- Carries one motor of a racing quadcopter, 112.5 mm from the craft's centre.
- Datum: craft centre, x along the arm, seen from below, mm.
- Clamped between two plates, 4 mm apart, out to about x 36. M3 bolts at (9, 0), (21.35, 3.05) and (30, 0).
- Neighbouring arms meet it on two lines through the centre, at +53.1 and -36.9 degrees to x.
- Motor at (112.5, 0): four M3 screws at 45 degrees, on a 16 or 19 mm circle. A turning screw head at its centre must be reachable from below.
- Three motor wires lie along the top.
- Thrust 13 N up. Hard landing 100 N up at the motor, sometimes at the outer end, without a lasting bend.
- The motor is 28.4 mm across and must not strike a gate first.
- At most 20 g. Damage should show.
- 4,000 a year.

The arm must survive 100 N and show damage by bending, so I use 7075-T6 sheet, 4 mm thick. Solid it would weigh about 26 g. A pocket 3.1 mm deep in the underside brings it to about 19 g and leaves the top flat for the wires.

The ribs narrow outward as the bending moment falls. The worst section is near x 52: 100 N x 60.5 mm / 18.2 mm³ gives about 330 MPa, against a yield of 500. A blow on the outer end gives about 450, which is a thin margin.

The pocket starts at x 35.5, so the clamped root stays solid. The root is cut 0.1 mm short of the two meeting lines, as its neighbours are, which leaves gaps of 0.2 mm. The bolts have only 0.1 mm of play, so they take a blow on the outer end first, and the root leans on its neighbours only if bolts or plates give. Short radial slots take both motor patterns round an 8 mm centre hole. The rounded tip ends at x 134, 7.4 mm beyond the motor. That guards the motor end-on only: on a pad 24.4 mm wide the motor would stand out 2 mm on each side, and a gate post there would strike it first. So the pad is 29.4 mm wide and stands at least 0.5 mm beyond the motor all round, for under 1 g more. This holds for a post square to the arm; when the craft leans into a post, the motor's upper edge can still touch first, as with any flat arm. Pocket, holes and outline are all milled from one side.

The part in OpenSCAD (millimetres):

```openscad
// Arm. x runs from the craft's centre to the motor; it lies with its underside up.
//
// Full thrust bends it 0.7 mm and it rings at 114 Hz. A 100 N knock gives 330 MPa on the motor and 450 MPa on the tip; it yields at 500.

$fn = 96;
ARC_STEPS = 24;  // segments in each rounded corner

WHEELBASE = 225;
MOTOR_X = 90;
REACH = WHEELBASE / 2;
ARM_ANGLE = acos(MOTOR_X / REACH);  // from the sideways axis
ARM_T = 4;
STACK = 30.5;  // standard M3 flight controller square
INNER_BOLT = [7.2, 5.4];
STACK_BOLT = [STACK / 2, STACK / 2];
OUTER_BOLT = [24, 18];
M3_CLEAR = 3.2;
ROOT_HALF = 9.5;
WAIST_HALF = 7.9;
PAD_HALF = 14.7;  // the pad stands 0.5 beyond the 28.4 motor, to meet a gate first
ROOT_PLAY = 0.1;  // from each root face to its centre line
ARM_EDGE = [[22, ROOT_HALF, 150], [52, WAIST_HALF, 300], [89, WAIST_HALF, 70], [107, PAD_HALF, 20], [118, PAD_HALF, 14]];
ARM_POINT = [139.5, 0, 7];
ARM_POCKET = [[35.5, 5, 3.2], [56, 5.4, 100], [86, 6.3, 30], [101.5, 9.3, 3.2]];
ARM_SKIN = 0.9;
SHAFT_HOLE = 8;
TIP_HOLE_AT = 11.7;
MOUNT_NEAR = 16;  // the two standard M3 motor patterns
MOUNT_FAR = 19;

function unit(v) = v / norm(v);
function flipped(corners) = [for (c = corners) [c.x, -c.y, c.z]];
function reversed(corners) = [for (i = [len(corners) - 1 : -1 : 0]) corners[i]];

// The arc that rounds a corner (x, y, radius) between its two neighbours
function bend(before, corner, after) =
    let (
        p = [corner.x, corner.y],
        radius = corner.z,
        a = unit([before.x, before.y] - p),
        b = unit([after.x, after.y] - p),
        half = acos(a * b) / 2,
        centre = p + unit(a + b) * radius / sin(half),
        start = p + a * radius / tan(half) - centre,
        from = atan2(start.y, start.x),
        sweep = sign(cross(b, a)) * (180 - 2 * half)
    )
    [for (i = [0 : ARC_STEPS])
        let (angle = from + sweep * i / ARC_STEPS)
        centre + radius * [cos(angle), sin(angle)]];

// A face through corners (x, y, radius), each rounded by its radius.
module outline(corners) {
    n = len(corners);
    polygon([for (i = [0 : n - 1])
        each bend(corners[(i + n - 1) % n], corners[i], corners[(i + 1) % n])]);
}

module arm_pocket() {
    outline(concat(flipped(ARM_POCKET), reversed(ARM_POCKET)));
}

slope = tan(ARM_ANGLE);
apex = ROOT_PLAY * [cos(ARM_ANGLE) + sin(ARM_ANGLE), cos(ARM_ANGLE) - sin(ARM_ANGLE)];
// The cornered root stands 0.2 from its two neighbours and meets them only if a blow shifts it beyond the bolts' play
root = [
    [apex.x + (ROOT_HALF - apex.y) * slope, ROOT_HALF, 1],
    [apex.x, apex.y, 1],
    [apex.x + (ROOT_HALF + apex.y) / slope, -ROOT_HALF, 1]
];

module arm_profile() {
    difference() {
        outline(concat(root, flipped(ARM_EDGE), [ARM_POINT], reversed(ARM_EDGE)));

        rotate(-ARM_ANGLE)
            for (bolt = [INNER_BOLT, STACK_BOLT, OUTER_BOLT])
                translate(bolt) circle(d = M3_CLEAR);

        for (x = [REACH, REACH + TIP_HOLE_AT])
            translate([x, 0]) circle(d = SHAFT_HOLE);

        translate([REACH, 0])
            for (angle = [45 : 90 : 315])
                rotate(angle)
                    hull()
                        for (spacing = [MOUNT_NEAR, MOUNT_FAR])
                            translate([spacing / 2, 0]) circle(d = M3_CLEAR);
    }
}

module arm() {
    difference() {
        linear_extrude(ARM_T) arm_profile();
        translate([0, 0, ARM_SKIN]) linear_extrude(ARM_T) arm_pocket();
    }
}

arm();
```
